- Carries the load deck of a 100 kg self-driving cart above its floor plate, just behind a drive wheel.
- Heights are from the floor plate's top, other distances from the post's centre.
- Top: a cap plate of 24 x 44 mm, long side lengthwise, with its underside at 252 mm.
- Behind: a 4 mm rib, 58 mm high, meets the rear face 5 mm inboard of the centre.
- Ahead: the floor's wheel opening begins at 26 mm.
- Outboard: a cover that is lowered over the post leaves 16 mm.
- Load: 490 N down, if one pair of posts takes all 100 kg, and 70 N fore and aft at the top in a full stop.
- Yearly need: 600.

Down the post, 490 N on 168 mm² of tube wall is only 3 MPa. The sideways push decides which way the section faces: 70 N x 252 mm = 17.6 N m, or about 10 MPa with the long side in the direction of travel.

I use S235 box tube, 20 x 40 x 1.5, sawn to 252 mm. Its front face stays 6 mm behind the wheel opening. Its outer face is 10 mm from the centre, and the cap adds 2 mm, so the cover passes with 4 mm to spare. The 20 mm rear face gives the rib a flat to weld to.

Floor and cap close both ends. A 4 mm hole in one side, 30 mm above the foot, lets the hot air out while the last seam is welded. It is in a different face from the rib. The post is powder coated with the frame.

The model, in build123d:

```python
"""Middle post."""

from build123d import *

STANDING = (Align.CENTER, Align.CENTER, Align.MIN)
TOP_Z = 358
SHEET = 3
PLATE = 8
BASE_Z = 80
BASE_TOP = BASE_Z + SHEET
TUBE_W, TUBE_H, TUBE_T, TUBE_R = 20, 40, 1.5, 2
SILL_X = 90
MAT_T = 2
DECK_T = 5
DECK_TOP = TOP_Z - MAT_T
DECK_Z = DECK_TOP - DECK_T
BAR_Z = DECK_Z - PLATE
CAP_Z = BAR_Z - PLATE
CASTOR_X, CASTOR_Y = 168, (-236, 255)
CASTOR_H = 100
POSTS = {"front": (SILL_X, -112, BASE_TOP + TUBE_H), "middle": (192, 104, BASE_TOP), "rear": (CASTOR_X, CASTOR_Y[1], CASTOR_H + SHEET)}  # their feet


def box_tube(length):
    with BuildPart() as tube:
        with BuildSketch():
            RectangleRounded(TUBE_W, TUBE_H, TUBE_R)
            RectangleRounded(TUBE_W - 2 * TUBE_T, TUBE_H - 2 * TUBE_T, TUBE_R - TUBE_T, mode=Mode.SUBTRACT)
        extrude(amount=length)
    return tube.part


VENT_D, VENT_Z = 4, 30  # lets the air out of a tube while it is welded shut


def vented_tube(length):
    with BuildPart() as tube:
        add(box_tube(length))
        with Locations((0, 0, VENT_Z)):
            Cylinder(VENT_D / 2, TUBE_W, rotation=(0, 90, 0), align=STANDING, mode=Mode.SUBTRACT)
    return tube.part


which = "middle"

result = vented_tube(CAP_Z - POSTS[which][2])
```
